One pinion in a boat's steering head drives two gears at once. Heights are from the base plate's underside.

The steering gear has 64 teeth, module 1, and lies from 20 to 30, with its axis 48 mm away. The encoder gear has 80 teeth and lies from 20 to 28, with its axis 56 away. Both have 20° teeth, thinned by 0.1 for backlash.

The gearmotor hangs above. Its 8 mm shaft points down and ends at 26, with a flat 3 from its centre. The motor's boss ends at 41. Motor and pinion are lowered together into the two gears, which are already in place and cannot be turned.

Peak torque at the pinion is 4.5 N m, in both directions. The head is sealed and the gears run greased. Quantity: 100 a year.

The centre distances fix 32 teeth at module 1. The pinion turns more than either wheel and works against both, so it is stainless 303, which also machines well. It is turned, reamed, then hobbed.

At 16 mm radius, 4.5 N m makes 281 N on a tooth. Over 10 of width with a form factor of 0.36 that is 78 MPa at the root.

The teeth are 11 wide, from 19.5 to 30.5, and so overlap the steering gear by 0.5 at each end. Their lower tips are bevelled by 0.8, because the pinion has to find its way into two fixed gears from above.

A hub of 20 rises to 40, which leaves 1 to the motor's boss. Two M5 set screws at height 35 hold it: one on the shaft's flat, which carries the torque, and one square to it, which takes up the play.

The part in build123d (millimetres):

```python
"""Pinion."""

import math
from build123d import *

UP = (Align.CENTER, Align.CENTER, Align.MIN)
CUT = Mode.SUBTRACT
MODULE = 1
PINION_TEETH = 32
BACKLASH = 0.1
GEAR_Z = 20
GEAR_W = 10
GEAR_TOP = 40
GEAR_SCREW_Z = 35
TOOTH_LEAD = 0.8
PINION_HUB_D = 20
MOTOR_SHAFT_D = 8


def sin(a): return math.sin(math.radians(a))


def cos(a): return math.cos(math.radians(a))


def turned(points):
    """The solid that an outline (radius, z) sweeps about z."""
    with BuildPart() as body:
        with BuildSketch(Plane.XZ):
            Polygon(*points, align=None)
        revolve(axis=Axis.Z)
    return body.part


def gear_outline(teeth):
    """Involute teeth, 20 degrees; one stands on +x."""
    pitch = MODULE * teeth / 2
    base, root, tip = pitch * cos(20), pitch - 1.25 * MODULE, pitch + MODULE
    involute = lambda r: math.tan(a := math.acos(min(base / r, 1))) - a
    half = lambda r: math.degrees((math.pi * MODULE / 2 - BACKLASH) / (2 * pitch) + involute(pitch) - involute(r))
    flank = [(root, half(root) + math.degrees(0.2 / root))] + [(r, half(r)) for r in (root + 0.35, pitch, tip)]
    at = lambda r, a: (r * cos(a), r * sin(a))
    edges, step = [], 360 / teeth
    for k in range(teeth):
        for hand in (1, -1):
            foot, *rest = [at(r, k * step + hand * a) for r, a in flank]
            edges += [Edge.make_line(foot, rest[0]), Edge.make_three_point_arc(*rest)]
        edges.append(Edge.make_line(at(tip, k * step - flank[-1][1]), at(tip, k * step + flank[-1][1])))
        edges.append(Edge.make_line(at(root, k * step + flank[0][1]), at(root, (k + 1) * step - flank[0][1])))
    return Face(Wire(edges))


def gear(teeth, z, wide, hub):
    face, core = Pos(0, 0, z) * gear_outline(teeth), turned(hub)
    with BuildPart() as wheel:
        extrude(face, amount=wide, dir=(0, 0, 1))
        add(core)
    return wheel.part


r, tip, foot = PINION_HUB_D / 2, MODULE * (PINION_TEETH / 2 + 1), GEAR_Z - 0.5
lead = turned([(tip - TOOTH_LEAD, foot), (tip + 1, foot), (tip + 1, foot + TOOTH_LEAD + 1)])  # the teeth's ends find their way into mesh
blank = gear(PINION_TEETH, foot, GEAR_W + 1, [(0, GEAR_Z), (r, GEAR_Z), (r, GEAR_TOP - 0.5), (r - 0.5, GEAR_TOP), (0, GEAR_TOP)])
with BuildPart() as wheel:
    add(blank)
    add(lead, mode=CUT)
    with Locations((0, 0, GEAR_TOP)):
        CounterSinkHole(MOTOR_SHAFT_D / 2 + 0.01, MOTOR_SHAFT_D / 2 + 0.4, GEAR_TOP, 90)
    with Locations(Location((0, 0, GEAR_SCREW_Z), (0, 90, 0)), Location((0, 0, GEAR_SCREW_Z), (-90, 0, 0))):
        Cylinder(2.5, 20, align=UP, mode=CUT)  # M5: one on the shaft's flat, one square to it

result = wheel.part
```
